A safety scanner has to stand at a corner of the robot, away from the only solid support nearby: the top of a 15 mm thick steel lug. Design what joins them. 300 a year, indoors.

Coordinates are from the robot's middle, lengthwise and across; heights are from the floor. The lug's top is at 237 mm, runs from 404 to 466 lengthwise and 377 to 392 across, and has M6 threads at (422, 384.5) and (456, 384.5). The scanner's axis is at (511, 313). Its base is 50 mm square, with four M4 threads in the underside on a 36 mm square. It is 75 mm tall and weighs 190 g. A lifting plate comes down to 331.

A cable duct crosses over the lug at 254, from 352 across outward. A rocker moves underneath, up to 232. The scanner's aim must not shift.

Between lug and duct there are 17 mm. A flat plate of 6 mm with M6 cap screws, whose heads are 6 mm high, uses 12 of them. A folded bracket would gain nothing, because the load is under 2 N and both faces are level.

The shape is an arm about 50 mm wide that runs slantwise from the lug to a square under the scanner's base. That width keeps it stiff in twist, with the scanner 90 mm from the nearer screw. It is laser-cut from S235 and zinc-plated, with 4 mm corner radii.

Two 6.6 mm holes sit over the lug's threads. Four 4.5 mm holes take the scanner's screws from below, so the scanner is fitted to the bracket first and the pair is lowered into place. This is done before the duct goes on, because the duct leaves only 5 mm over the M6 heads, too little for a key. The scanner's top ends at 318 mm, 13 below the lifting plate.

CAD program (FreeCAD, mm):

```python
"""Scanner bracket. x and y are from the robot's middle; z = 0 is its underside, on the lug's top, 237 mm above the floor."""

import FreeCAD as App
import Part
from FreeCAD import Vector

BODY_W = 800
SKIN = 2
SHELL_PLAY = 1
SCANNER_AT = (511, 313)
HEAVY = 15
SKIRT_T = 5
SKIRT_Y = BODY_W / 2 - SKIN - SHELL_PLAY
FLOOR_Y = SKIRT_Y - SKIRT_T
BRACKET_X = (412, 466)
BRACKET_T = 6
BRACKET_SCREWS = (422, 456)
SCANNER_BASE, SCANNER_SCREWS = (50, 38), 36
LUG_Y = FLOOR_Y - HEAVY
CLEAR = {3: 3.4, 4: 4.5, 5: 5.5, 6: 6.6, 8: 9, 10: 11, 12: 13.5}


def corners(a, b, at=(0, 0)):
    return [(at[0] + x * a / 2, at[1] + y * b / 2) for x in (-1, 1) for y in (-1, 1)]


def moved_by(points, at):
    return [(at[0] + x, at[1] + y) for x, y in points]


def holes(d, points, z0=-30, z1=30):
    return [Part.makeCylinder(d / 2, z1 - z0, Vector(x, y, z0)) for x, y in points]


BRACKET_HOLES = [(x, LUG_Y + HEAVY / 2) for x in BRACKET_SCREWS]
SCANNER_HOLES = corners(SCANNER_SCREWS, SCANNER_SCREWS)

(x0, x1), (x, y), side = BRACKET_X, SCANNER_AT, SCANNER_BASE[0] / 2
points = [(x0, FLOOR_Y), (x0, LUG_Y - BRACKET_T), (x - side, y), (x - side, y - side), (x + side, y - side), (x + side, y + side), (x1, FLOOR_Y)]
plan = Part.Face(Part.makePolygon([Vector(px, py, 0) for px, py in points + points[:1]]))
bracket = plan.extrude(Vector(0, 0, BRACKET_T))
bracket = bracket.makeFillet(4, [e for e in bracket.Edges if e.BoundBox.ZLength > BRACKET_T / 2])
bracket = bracket.cut(holes(CLEAR[4], moved_by(SCANNER_HOLES, SCANNER_AT)))
bracket = bracket.cut(holes(CLEAR[6], BRACKET_HOLES))

result = bracket
Part.show(result)
```
